Owners lift a floor robot's dust bin out by this cover's handle, then take the cover off by hand to empty the bin. The bin is 88 x 168 mm with 5 mm corners and 2 mm walls; from its front edge and its rim, a 10 mm wide barb on each short side, 53 mm back, stands out 1.35 mm with a flat underside 13.7 mm down, two inner walls run rearward from 60 mm at 60 to 62 mm either side of the middle, and a filter lies between them from 66 to 76 mm, its foam needing a stiff lid 1.3 mm above the rim. A 4 mm pre-filter stands in front of the filter, and lips on the inner walls, 60 to 62 mm and 76 to 78 mm back, reach in to 55 mm either side of the middle and hold both. A 2 mm foam gasket covers rim and inner walls, the handle swings on 2 mm pins 44 mm back and 5.9 mm up, everything must pass a 91 x 174 mm hatch, a pull reaches 16 N, and 100,000 are needed a year.

Clear ABS shows how full the bin is and is tough enough for snap tabs; the shape suits injection moulding. The plate is 2 mm thick. It stops 1.3 mm above the rim and squeezes the gasket by 35%.

A lip 1.4 mm thick centres the cover inside the walls, with gaps where the inner walls' gasket runs. Two ribs, 6 mm deep, stiffen the plate in front of and behind the filter, where the foam pushes up.

Two tabs 18 mm wide hang outside the bin, with windows that catch the barbs. The gasket's push keeps them hooked. Releasing one bends it about 0.7 mm over 15 mm, a strain under 1%. A 16 N pull puts 8 N on each tab, below 1 MPa of plain tension beside its window. Ears 2 mm thick carry the handle's pins in 2.15 mm holes. Over the tabs the cover is 172.2 mm wide and clears the hatch.

CAD program (build123d, mm):

```python
"""Bin cover. Comes off with the handle when its two tabs are lifted. The gasket holds the tabs up against their barbs.
x runs rearward and z up; the bin's front edge lies at x = -41, its middle at y = 0 and its rim at z = 68.7."""

import math
from build123d import *

SIDES = (-1, 1)  # left, right
FAR = 400
THIN = 2.0
RIB = 1.6
DRAFT = 0.6
ROOT = 0.6


def polar(r, degrees, about=(0, 0)):
    return (about[0] + r * math.cos(math.radians(degrees)), about[1] + r * math.sin(math.radians(degrees)))


HEIGHT = 82
GEAR_BORE = 2.15
BIN_X = (-41, 47)
BIN_Y = 84
BIN_TOP = 70
FILTER_X, FILTER_T, PREFILTER_T, FILTER_Y = 25, 10, 4, 58
GASKET_Y = (60.7, 63.7)
BIN_RIM = BIN_TOP - 1.3
HANDLE_X = 3
HANDLE_Z = 74.6
CATCH_X, CATCH_Z, CATCH_W, TAB_W, TAB_Y = 12, 55, 10, 18, BIN_Y + 0.5
ALONG_Y = Plane((0, 0, 0), (1, 0, 0), (0, -1, 0))  # sketches in x and z; its heights are -y


def rect(x0, x1, y0, y1, r=0):
    with BuildSketch() as s:
        with Locations(((x0 + x1) / 2, (y0 + y1) / 2)):
            RectangleRounded(abs(x1 - x0), abs(y1 - y0), r) if r else Rectangle(abs(x1 - x0), abs(y1 - y0))
    return s.sketch


def rects(points, w, h, r=0):
    with BuildSketch() as s:
        with Locations(*points):
            RectangleRounded(w, h, r) if r else Rectangle(w, h)
    return s.sketch


def discs(points, d):
    with BuildSketch() as s:
        with Locations(*points):
            Circle(d / 2)
    return s.sketch


def disc(d, at=(0, 0)):
    return discs([at], d)


def outline(*points):
    with BuildSketch() as s:
        Polygon(*points, align=None)
    return s.sketch


def paired(sketch):
    """A sketch of the right side together with its mirror image."""
    return sketch + sketch.mirror(Plane.XZ)


def prism(sketch, z0, z1, taper=DRAFT, on=Plane.XY):
    """The sketch extruded from height z0 to z1 of a plane, narrowing by the taper on its way."""
    solids = []
    for face in sketch.faces():
        solid = extrude(face.moved(Pos(0, 0, z0)), z1 - z0, dir=(0, 0, 1), mode=Mode.PRIVATE).solid()
        if taper:
            flanks = [f for f in solid.faces() if abs(f.normal_at().Z) < 0.5]
            solid = solid.draft(flanks, Plane.XY.offset(z0), taper if z1 > z0 else -taper)
        solids.append(solid.moved(on.location))
    return Part(solids)


def pad(sketch, z0, z1, taper=DRAFT, on=Plane.XY):
    add(prism(sketch, z0, z1, taper, on))


def pocket(sketch, z0, z1, taper=DRAFT, on=Plane.XY):
    add(prism(sketch, z0, z1, taper, on), mode=Mode.SUBTRACT)


def pierce(sketch, z0, z1, on=Plane.XY):
    pocket(sketch, z0, z1, 0, on)


def inside_corners(part):
    """The edges in which two faces meet in a sharp inside corner."""
    normals, found = {}, ShapeList()
    for face in part.faces():
        for edge in face.edges():
            normal = face.normal_at(edge @ 0.5)
            if normals.setdefault(edge, normal).cross(normal).dot(edge % 0.5) > 0.5:
                found.append(edge)
    return found


def bin_plan(inset):
    return rect(BIN_X[0] + inset, BIN_X[1] - inset, -BIN_Y + inset, BIN_Y - inset, 5 - inset)


FILTER_FRONT = FILTER_X - PREFILTER_T - 0.1
FILTER_BACK = FILTER_X + FILTER_T + 0.1
FILTER_LIP = FILTER_Y - 3


def tab_window():
    return rect(CATCH_X - CATCH_W / 2 - 0.4, CATCH_X + CATCH_W / 2 + 0.4, CATCH_Z, CATCH_Z + 3.4)


def partition_strips(grow):
    return paired(rect(FILTER_FRONT - 2.2, FAR, GASKET_Y[0] - grow, GASKET_Y[1] + grow))


def lip_plan(inset):
    inset += THIN + 0.25
    return rect(BIN_X[0] + inset, BIN_X[1] - 0.45 - inset, -BIN_Y + inset, BIN_Y - inset, 5 - inset)


pivot, top = (HANDLE_X, HANDLE_Z), BIN_TOP + THIN
tabs = lambda inner: paired(rect(CATCH_X - TAB_W / 2, CATCH_X + TAB_W / 2, inner, TAB_Y + RIB))
ear = disc(5.6, pivot) + outline((HANDLE_X - 6, top), (HANDLE_X + 6, top), polar(2.8, 35, pivot), polar(2.8, 145, pivot))
with BuildPart() as p:
    pad(bin_plan(0) + tabs(BIN_Y - 1), BIN_TOP, top, 0)
    pad(lip_plan(0) - lip_plan(1.4) - partition_strips(1.2), BIN_TOP, BIN_RIM - 2, 0.5)
    pad(rects([(FILTER_FRONT - 1.1, 0), (FILTER_BACK + 1.1, 0)], RIB, 2 * FILTER_LIP), BIN_TOP, BIN_TOP - 6)  # stiffen it over the filter's seal
    fillet(inside_corners(p.part), ROOT)
    pad(tabs(TAB_Y), BIN_TOP, CATCH_Z - 4, 0.5)
    fillet(inside_corners(p.part).filter_by(Axis.X), 0.4)
    for side in SIDES:
        add(prism(ear, -FAR, FAR, 0, ALONG_Y) & prism(rect(-FAR, FAR, side * BIN_Y, side * (BIN_Y - THIN)), top, HEIGHT))
    pierce(tab_window() + disc(GEAR_BORE, pivot), -FAR, FAR, ALONG_Y)

result = p.part
```
